Owners take this guard off to free a robot vacuum's roller from hair. In place, it holds the roller in, closes the trough from below and leads sills past it. 60,000 a year.

x runs rearward from the roller's axis, which is 20 mm above the floor; z is from the floor.

- Roller: 40 mm across, y = −77 to 83. Its right end cap, 13 mm across at y = 86 to 90, lies in a notch open below and needs support.
- Trough housing: y = −82 to 90, lower edge at z = 13, walls about 24 mm either side of the axis. Ledges reach x = ±25.55, from z = 13 to 15. The housing floats with roller and guard: about a pivot at x = −44, z = 24 it swings up by as much as 6.5 degrees over sills, and down by 3.
- A duct 56 mm wide leaves rearward and ends at x = 25.6. It has no floor; air must enter it at z = 22.
- The chassis cover ahead ends at x = −43, underside at z = 10.6.
- Off and on by hand, without tools, for years.

A plate with sprung hooks does the whole job in one ABS moulding.

The plate is 2 mm thick, 4.5 mm above the floor, with a 32 × 162 mm opening for the roller. Ahead of it the plate climbs at 25 degrees to a toe at z = 10.9, just above the cover's underside, so a sill slides under instead of catching.

Low walls close the trough. At the rear a hollow ramp rises to z = 22 and forms the duct's missing floor. A saddle with its top at z = 13.5 carries the end cap: 20 − 6.5.

Four hooks, 1.4 mm thick, grip the ledges by 0.4 mm. Over 8.5 mm of length that strains them 3 × 0.4 × 1.4 / (2 × 8.5²) = 1.2 %, low enough for repeated use. Their catches slope, so a pull on the tab at the right end peels the guard off. Upright fences beside the ledges take the drag of carpets, which would otherwise bend the hooks.

CAD program (CadQuery, mm):

```python
"""Brush guard."""

import cadquery as cq

THIN = 2.0
DRAFT = 0.6
PASS_OFF = 3
RIB_COVE = 0.6
SIDES = (-1, 1)  # left, right
ROLLER_R = 20
ROLLER_Y = (-77, 83)
TROUGH_R = 22
TROUGH_Y = (-82, 90)
TROUGH_LO = 13
FRAME_PIVOT = (-44, 24)
MOUTH_R = 70.8
MOUTH_T = 1.2
DUCT_X, DUCT_Y, DUCT_TOP = FRAME_PIVOT[0] + MOUTH_R - MOUTH_T, 28, 22
GUARD_Z, GUARD_HOOKS_Y = (4.5, 6.5), (-60, 66)
GUARD_RAMP = (-41, 10.9)  # its toe lies behind the chassis cover's edge, just above the cover's underside, and leads sills under the guard
SOFT_HOOK_T, SOFT_BARB, RETURN = 1.4, 0.45, 0.55  # mean thickness, catch, and rise of the ramp under it: the guard pulls off by hand
SOFT_ROOT = 5.8  # width of their windows, from which the hooks taper


def block(x0, x1, y0, y1, z0, z1, draft=0):
    """A block that has its full size at z0 and narrows toward z1 by the draft."""
    plane = cq.Workplane("XY", origin=((x0 + x1) / 2, (y0 + y1) / 2, z0))
    return plane.rect(x1 - x0, y1 - y0).extrude(z1 - z0, taper=draft)


def across(points):
    """A profile in x and z, extruded along y past both ends of the guard."""
    return cq.Workplane("XZ").polyline(points).close().extrude(120, both=True)


def footed(ribs, z, r=RIB_COVE):
    """Walls or ribs that stand on a floor at the height z, each with a fillet round its root."""
    floor = cq.Workplane("XY", origin=(0, 0, z - 1)).box(500, 500, 1, centered=(True, True, False))
    roots = cq.selectors.BoxSelector((-100, -100, z - 0.01), (100, 100, z + 0.01))
    return floor.union(ribs).edges(roots).fillet(r).cut(floor)


def at_guard_hooks(profile):
    """A profile (distance from the roller's axis, z) at each of the four hooks, with leaning sides."""
    widths = (
        cq.Workplane("XY", origin=(0, 0, GUARD_Z[0]))
        .pushPoints([(0, y) for y in GUARD_HOOKS_Y])
        .rect(80, SOFT_ROOT)
        .extrude(20 - GUARD_Z[0], taper=PASS_OFF)
    )
    return across(profile).mirror("YZ", union=True).intersect(widths)


def ramp(inset):
    """The floor of the duct, which rises behind the roller; with an inset, the hollow under it."""
    low, top, end = GUARD_Z[0] + (0 if inset else 1.5), DUCT_TOP - 1.6 * inset, DUCT_X - 0.1 + 2 * inset
    wedge = across([(16 + inset * 0.7, low), (end, low), (end - 0.2, top), (DUCT_X - 1 + inset * 0.3, top)])
    y = DUCT_Y - 0.5 - inset
    return wedge.intersect(block(0, DUCT_X + 2.1, -y, y, GUARD_Z[0], 30, PASS_OFF if inset else DRAFT))


(low, high), thick, (toe_x, toe_z) = GUARD_Z, SOFT_HOOK_T, GUARD_RAMP
r, x, catch = TROUGH_R + THIN, TROUGH_R + 3.65, TROUGH_LO + THIN
y0, y1, edge = TROUGH_Y[0] + 0.2, TROUGH_Y[1], x + 1.6

plate = across([
    (toe_x, toe_z), (-edge, low), (edge - 0.9, low), (edge, low + 0.9),
    (edge, high), (-edge, high), (toe_x + 1.4, toe_z + 1.3), (toe_x, toe_z + 1.3),
])
guard = plate.intersect(block(-60, 60, y0, y1, low, TROUGH_LO, DRAFT))
guard = guard.union(block(-8, 8, y1 - 4, y1 + 9, low, high).edges("|Z").fillet(3))  # finger tab

walls = footed(block(-r, r, y0 - 3, y1 + 3, high, TROUGH_LO, DRAFT), high, 0.9)
fences = block(-edge + 0.05, -x, -25, 25, high, catch, DRAFT)  # fences that take the drag off the hooks
for s in SIDES:
    fences = fences.union(block(x, edge + 3, s * 47 - 6, s * 47 + 6, high, catch, DRAFT))
walls = walls.union(footed(fences, high))
guard = guard.union(walls.intersect(block(-40, edge - 0.05, y0 + 0.05, y1 - 0.05, high, 20, DRAFT)))

room_y0, room_y1 = y0 + THIN, y1 - 3.4
room = (
    cq.Workplane("XY", origin=(0, (room_y0 + room_y1) / 2, TROUGH_LO))
    .placeSketch(cq.Sketch().rect(2 * (r - THIN), room_y1 - room_y0).vertices().fillet(1.2))
    .extrude(high - TROUGH_LO, taper=DRAFT)
    .faces("<Z")
    .edges()
    .fillet(0.9)
)
guard = guard.cut(room)
guard = guard.cut(block(0, 40, -DUCT_Y + 1, DUCT_Y - 1, TROUGH_LO, high, DRAFT))
guard = guard.union(block(-6, 6, y1 - 3.2, y1 - 0.2, TROUGH_LO, ROLLER_R - 6.5))  # saddle under the roller's end cap
guard = guard.union(ramp(0)).cut(ramp(1.8))
guard = guard.cut(block(-16, 16, ROLLER_Y[0] - 0.8, ROLLER_Y[1] + 0.8, low, high).edges("|Z").fillet(2))

barb = x - 0.05 - SOFT_BARB
hooks = at_guard_hooks([
    (x, high), (x + thick, high), (x + thick - 0.15, catch + 2.8), (x + 0.2, catch + 2.8),
    (barb, catch + RETURN + 0.3), (barb, catch + RETURN), (x, catch),
])
windows = at_guard_hooks([(x + 0.12, low), (x, catch), (x - 1.2, catch), (x - 1.85, TROUGH_LO), (x - 1.95, low)])
guard = guard.union(hooks).cut(windows)

result = guard
```
